A window stay needs a short bar between its brace, below, and its sash arm, above. The bar only steadies them: the linkage moves correctly without it, so a wrong length makes it bind. The pivots must be 53.2 mm apart.

From the brace's top face, the bar's room is 0.6 to 3.1 mm up, and the sash arm starts 0.6 mm above that. At the brace end a rivet with a 5 mm shoulder and a 4 mm tail comes from below; at the other end the same rivet comes from above. Both tails are fixed in this bar, and neither may project, because the arms fold over it.

Allow for 300 N along it, entering and leaving 3.1 mm off its middle plane. Outdoor use; 200,000 a year.

The room is 2.5 mm high, so the bar is flat 2.5 mm stainless 304, 15 mm wide. Both holes are pierced in one progressive die, which keeps their 53.2 mm spacing constant.

The holes are 4.1 mm, so each rivet's 5 mm shoulder seats on the steel. Each is countersunk to 7.8 mm at 120 degrees on the side where its tail comes out: on top at the brace end, underneath at the other. The spun tails then finish flush.

The offset load bends the bar with 300 x 3.1 = 930 Nmm. Even with the full 7.8 mm taken out of the width, that is 124 MPa. The 300 N along the bar adds 300 / (7.2 x 2.5) = 17 MPa, which makes 141 MPa, well under the 230 MPa yield.

CAD program (FreeCAD, mm):

```python
"""Cross link. Along x from the brace pivot; both rivets finish flush.
z = 0 is its underside, 0.6 mm above the brace's top face."""

import math

import FreeCAD as App
import Part
from FreeCAD import Vector

CROSS_LINK = 53.2
ARM_W = 15
ARM_T = 2.5
EYE, END_R, CORNER_R = 7.5, 8.5, 1.5
TAIL_D = 4
PLAY = 0.1
SINK_D, SINK_ANGLE = 7.8, 120
TAIL_HOLE = TAIL_D + PLAY


def bar(length):
    """Blank of an arm with its end pivots at x = 0 and x = length."""
    y = ARM_W / 2
    x1 = END_R - EYE - math.sqrt(END_R**2 - y**2)
    x2 = length - x1
    outline = Part.Wire([
        Part.LineSegment(Vector(x1, -y, 0), Vector(x2, -y, 0)).toShape(),
        Part.Arc(Vector(x2, -y, 0), Vector(length + EYE, 0, 0), Vector(x2, y, 0)).toShape(),
        Part.LineSegment(Vector(x2, y, 0), Vector(x1, y, 0)).toShape(),
        Part.Arc(Vector(x1, y, 0), Vector(-EYE, 0, 0), Vector(x1, -y, 0)).toShape(),
    ])
    blank = Part.Face(outline).extrude(Vector(0, 0, ARM_T))
    corners = [e for e in blank.Edges if e.BoundBox.ZLength > ARM_T / 2]
    return blank.makeFillet(CORNER_R, corners)


def csk_hole(shape, position, direction):
    """Cut a countersunk rivet hole through the arm, sunk at position."""
    sink_depth = SINK_D / 2 / math.tan(math.radians(SINK_ANGLE / 2))
    hole = Part.makeCylinder(TAIL_HOLE / 2, ARM_T, position, direction)
    sink = Part.makeCone(SINK_D / 2, 0, sink_depth, position, direction)
    return shape.cut(hole).cut(sink)


link = bar(CROSS_LINK)
link = csk_hole(link, Vector(0, 0, ARM_T), Vector(0, 0, -1))
link = csk_hole(link, Vector(CROSS_LINK, 0, 0), Vector(0, 0, 1))

result = link
Part.show(result)
```
